Design the cam of a hand-cranked demonstration model. Its lever makes a frog jump, hang and fall back once a turn. Positions are from the shaft's axis.

- The lever's pivot is 34 mm to the left and 34 mm up. A roller of 8 mm diameter, 5.8 mm wide, sits on the lever 35 mm from the pivot.
- At rest the lever slopes 9° down to the right. It must swing up by at least 12°.
- It stays up for at least 90° of the turn and down for at least 120°.
- A cord presses the roller on, with a moment of 10 to 56 N mm on the lever.
- The shaft is 5.5 mm square. It can pass on 113 N mm if a pupil forces it.
- Cam and roller may drift 0.8 mm sideways from their common centre.
- Nothing may reach beyond 37 mm radius.
- About 60 rpm, dry; pupils should see it clearly. 60 a year.

With the lever 9° down, the roller's centre lies 28.5 mm from the shaft, so the low radius is 24.5 mm. A high radius of 33 mm swings the lever 14° and stays inside the 37 mm limit.

The high dwell is 106° and the low one about 162°. Each flank between them takes about 46° and consists of a convex and a concave arc of 15 mm radius. They meet the dwells and each other at a tangent, so the roller gets no knock. The 4 mm roller radius runs easily in the hollow.

Blue acrylic of 2 mm is easy to see. The roller overhangs it by 1.9 mm a side, more than the drift. Routing cuts rim and hole in one set-up, which keeps the dwells true to the shaft.

The square hole is 5.7 mm, for a glued fit that drives by its shape. A round cutter cannot make sharp corners, so each has a 2 mm relief.

The model, in build123d:

```python
"""Cam."""

from math import acos, cos, degrees, radians, sin
from build123d import *

CAM_LOW_R = 24.5
CAM_HIGH_R = 33
CAM_NOSE_R = 15
CAM_FLANK_R = 15
CAM_HIGH_DWELL = 106
CAM_LOBE_ANGLE = 189  # middle of the high dwell, counter-clockwise from the x axis, which is square to a side of the hole
CAM_T = 2
CAM_HOLE_PLAY = 0.2
CAM_RELIEF_D = 2  # in the corners of the square hole
STICK = 5.5


def polar(radius, angle):
    return Vector(radius * cos(radians(angle)), radius * sin(radians(angle)))


def angle_between(a, b, opposite):
    """The angle between the sides a and b of a triangle."""
    return degrees(acos((a * a + b * b - opposite * opposite) / (2 * a * b)))


def cam_arcs():
    """The rim as (start, end, centre, way): way is 1 for a convex arc, counter-clockwise."""
    nose_at, flank_at = CAM_HIGH_R - CAM_NOSE_R, CAM_LOW_R + CAM_FLANK_R
    ramp = angle_between(nose_at, flank_at, CAM_NOSE_R + CAM_FLANK_R)
    sides = []
    for side in (1, -1):
        top = CAM_LOBE_ANGLE + side * CAM_HIGH_DWELL / 2
        foot = top + side * ramp
        nose, flank = polar(nose_at, top), polar(flank_at, foot)
        inflection = nose + (flank - nose).normalized() * CAM_NOSE_R
        sides.append((polar(CAM_HIGH_R, top), inflection, polar(CAM_LOW_R, foot), nose, flank))
    (top1, mid1, foot1, nose1, flank1), (top2, mid2, foot2, nose2, flank2) = sides
    axis = Vector(0, 0)
    return [(top2, top1, axis, 1), (top1, mid1, nose1, 1), (mid1, foot1, flank1, -1),
            (foot1, foot2, axis, 1), (foot2, mid2, flank2, -1), (mid2, top2, nose2, 1)]


square = STICK + CAM_HOLE_PLAY
with BuildPart() as cam:
    with BuildSketch():
        with BuildLine():
            for start, end, centre, way in cam_arcs():
                TangentArc(start, end, tangent=Vector(0, 0, way).cross(start - centre))
        make_face()
        Rectangle(square, square, mode=Mode.SUBTRACT)
        with GridLocations(square, square, 2, 2):
            Circle(CAM_RELIEF_D / 2, mode=Mode.SUBTRACT)
    extrude(amount=CAM_T)

result = cam.part
```
